- Upper jaw of a bicycle kickstand's clamp. It lies across both chainstays and is pulled down by one bolt.
- Datum: bolt axis, at the jaw's underside.
- Stays: they run fore and aft and touch the underside along lines 18 to 26 mm to each side of the bolt.
- Bolt: M10, vertical, with a spring washer 18.1 mm outside and 10.2 mm inside. The washer must sit no higher than 12.5 mm, or the bolt runs short of thread.
- Load: 6 kN of bolt tension, shared by the two stays.
- Room: 40 mm along the bicycle.
- It is the most visible piece from above, out in rain and road salt.
- 200,000 a year, for a middle-range product.

This is a short beam loaded in the middle, so the metal belongs at top and bottom. I take a hollow extrusion in 6061-T6, sawn into slices, trimmed to 28 mm, drilled and anodised. 

The section is 69 mm long, so it covers the widest stays, and arched to 12.5 mm at the bolt, where bending peaks. Five cells leave walls of 2.2 mm and webs of about 3 mm. The two middle webs stand 7 mm from the axis, under the washer's rim, so the bolt's pull goes into them and not into the thin roof. A spot face 0.4 mm deep gives the washer a flat seat on the arch.

The cells run fore and aft, so between the webs the walls also bend. With the stays 26 mm out, each wall carries 1.5 kN on a 3 mm arm, about 200 MPa, and the plate's own bending adds about 70. That just passes the yield of about 240 at the cells' corners, so samples must be tested at 6 kN.

The model, in CadQuery:

```python
"""Top plate."""

import math
import cadquery as cq

PLATE_LENGTH, PLATE_DEPTH, PLATE_HEIGHT, PLATE_END, PLATE_WALL = 69, 28, 12.5, 6.5, 2.2
PLATE_CELLS = [(-7, 7, 2.4), (10.2, 20.2, 2.8), (23.2, 32.3, 1.5)]  # from, to, corner radius
PLATE_HOLE = 10.5
SPOT_D, SPOT_DEPTH = 18.5, 0.4  # seats the washer on the two middle webs

half, rise = PLATE_LENGTH / 2, PLATE_HEIGHT - PLATE_END
arch = (half**2 + rise**2) / (2 * rise)


def arch_cylinder(radius):
    return (
        cq.Workplane("XZ", origin=(0, 0, PLATE_HEIGHT - arch))
        .circle(radius)
        .extrude(PLATE_DEPTH / 2, both=True)
    )


# the sloping ends run on above the arch, which trims them
blank_height = 2 * PLATE_HEIGHT
blank_top = half - blank_height / math.tan(math.radians(86))

plate = (
    cq.Workplane("XZ")
    .polyline([(-half, 0), (half, 0), (blank_top, blank_height), (-blank_top, blank_height)])
    .close()
    .extrude(PLATE_DEPTH / 2, both=True)
    .intersect(arch_cylinder(arch))
)
plate = plate.edges("|Y").edges(">Z").fillet(2)
plate = plate.edges("|Y").edges("<Z").fillet(0.6)

for start, end, corner in PLATE_CELLS:
    cell = (
        cq.Workplane("XZ")
        .moveTo(start, PLATE_WALL)
        .rect(end - start, PLATE_HEIGHT, centered=False)
        .extrude(PLATE_DEPTH / 2, both=True)
        .intersect(arch_cylinder(arch - PLATE_WALL))
        .edges("|Y")
        .fillet(corner)
    )
    plate = plate.cut(cell)
    if start > 0:
        plate = plate.cut(cell.mirror("YZ"))

result = (
    plate.copyWorkplane(cq.Workplane("XY", origin=(0, 0, PLATE_HEIGHT)))
    .pushPoints([(0, 0)])
    .cboreHole(PLATE_HOLE, SPOT_D, SPOT_DEPTH)
)
```
